Inside a robot's spring balancer a hollow piston rod slides 298 mm along a fixed, greased steel tube of 50 mm outside diameter. The bush guides the rod's piston end on that tube. It sits in the rod's bore, 58 mm across and 70 deep from the end face. The piston is welded on at that face afterwards, so the first 25 mm must stay empty. A polymer ring guides the rod 290 to 590 mm further down. Side load is about 500 N, and the piston may wander 2 mm at most. The balancer is welded shut, so the bush must last without attention. 500 balancers a year, one bush in each.

Steel on steel would gall once the grease thins, and nobody can reach the place again. Phosphor bronze runs on greased steel and survives poor lubrication; it also withstands the warmth of the nearby weld, which a plastic might not.

The bush is 40 mm long, which fits the 45 available. Pressure is then 500 / (50 × 40) = 0.25 MPa, so wear should be slow. Its life is still to be tested.

The bore is 50.4. This play of 0.4 leaves room for grease and for a guide tube that welding has pulled slightly askew, and uses little of the piston's 2 mm. The outside is 58.04, a light press fit that holds the bush without a collar or screw. Chamfers of 0.8 mm start it into the rod. It is turned in two chuckings, with the fits cut in the first.

CAD program (CadQuery, mm):

```python
"""Guide bush. It slides on the greased guide tube, and keeps the piston clear of the can."""

import cadquery as cq

PRESS = 0.04
LEAD_IN = 0.8
GUIDE_D = 50
GUIDE_PLAY = 0.4
BUSH_D = 58
BUSH_LENGTH = 40

outer = BUSH_D + PRESS
inner = GUIDE_D + GUIDE_PLAY
length = BUSH_LENGTH
edge = LEAD_IN

result = (
    cq.Workplane("XY")
    .circle(outer / 2)
    .circle(inner / 2)
    .extrude(length)
    .faces("<Z or >Z")
    .edges()
    .chamfer(edge)
)
```
